A spinning brush at a floor robot's front corner sweeps dirt from the skirting into its path. You design the body that joins hub and bristles. Datum: the floor on the spin axis.
- Hub: ABS, 12.4 mm across, from 4 to 11 mm above the floor. Three keys reach radius 8, at height 7.6, midway between the bristles.
- Three nylon bundles, 2.4 mm thick where held, from radius 24 to 80. Their lines leave the axis at height 7.6 and slope down 4.2°, so the tips touch the floor.
- The robot's underside is 10 mm up, with a hole of radius 12 round the hub.
- 160 rpm; 0.25 N·m when blocked.
- It must give way to chair legs and cables without taking a set.
- 300,000 a year.

Stiff arms would break or climb when a chair leg blocks them, so hub and bristles are joined by TPE arms that fold back and recover. The TPE is injected over the hub and all three bundles at once, which replaces glue and assembly.

The arms are 4.2 mm thick and end at radius 36. They grip the inner 12 mm of each bundle with 0.9 mm of TPE all round; beyond that the bristles are free to spread. At the edge of the hole in the robot's underside an arm's top is about 8.8 mm high, 1.2 below the robot.

A ring round the hub, up to 19.2 mm across, ties the arms together. The hub's keys stand in it, so the drive doesn't rely on the bond alone: 0.25 N·m / 3 / 7 mm is about 12 N a key. The mould parts along the shallow cone on which the bundles lie.

The model, in OpenSCAD:

```openscad
/*
Side brush. Three soft arms on a ring, moulded over the hub and the tufts.
*/

$fn = 96;

DRAFT = 1;
SIDE_REACH = 80;
SIDE_ARM_TURN = 97;
SIDE_HUB_Z = 4;
SIDE_HUB_TOP = 11;
SIDE_HUB_R = 6.2;

ARM_ROOT_Z = 7.6;
TUFT_START = 24;
TUFT_D = 2.4;
ARM_TIP = 36;
TUFT_SLOPE = asin((ARM_ROOT_Z - 1.7) / SIDE_REACH);

RING_R = 8;
RING_ROUND = 1.5;
KEY_WIDTH = 2.4;
KEY_HALF_HEIGHT = 1.2;

// How far a drafted wall leans over that height.
function lean(height, draft = DRAFT) = abs(height) * tan(draft);

// The ring, with its lower outside corner rounded.
module ring() {
    turn = atan2(ARM_ROOT_Z - 1 - SIDE_HUB_Z, 9.6 - RING_R);
    centre = [RING_R - RING_ROUND * tan(turn / 2), SIDE_HUB_Z + RING_ROUND];
    steps = 16;
    rotate_extrude()
        polygon(concat(
            [[SIDE_HUB_R - 0.05, SIDE_HUB_Z]],
            [for (i = [0 : steps])
                let (a = -90 + turn * i / steps)
                centre + RING_ROUND * [cos(a), sin(a)]],
            [
                [9.6, ARM_ROOT_Z - 1],
                [9.4, SIDE_HUB_TOP],
                [SIDE_HUB_R - 0.05, SIDE_HUB_TOP],
                [SIDE_HUB_R, ARM_ROOT_Z]
            ]
        ));
}

// A soft arm along z, with the socket for its bristle bundle.
module arm() {
    rotate_extrude()
        polygon([
            [0, 8.2],
            [2.1, 8.2],
            [2.1, ARM_TIP],
            [TUFT_D / 2, ARM_TIP],
            [TUFT_D / 2, TUFT_START],
            [0, TUFT_START]
        ]);
}

// A key of the hub, drafted both ways from its middle.
module key() {
    hull()
        for (x = [SIDE_HUB_R - 0.5, SIDE_HUB_R + 0.6], side = [0, 1])
            translate([x, 0, ARM_ROOT_Z])
                mirror([0, 0, side])
                    cylinder(
                        h = KEY_HALF_HEIGHT,
                        r1 = KEY_WIDTH / 2,
                        r2 = KEY_WIDTH / 2 - lean(KEY_HALF_HEIGHT)
                    );
}

difference() {
    union() {
        ring();
        // Where the three bristle bundles lie: z runs along each, out from the hub.
        for (k = [0 : 2])
            rotate([0, 0, SIDE_ARM_TURN + 120 * k])
                translate([0, 0, ARM_ROOT_Z])
                    rotate([0, 90 + TUFT_SLOPE, 0])
                        arm();
    }
    // Three keys stand in the rubber between the arms.
    for (k = [0 : 2])
        rotate([0, 0, SIDE_ARM_TURN + 60 + 120 * k])
            key();
}
```
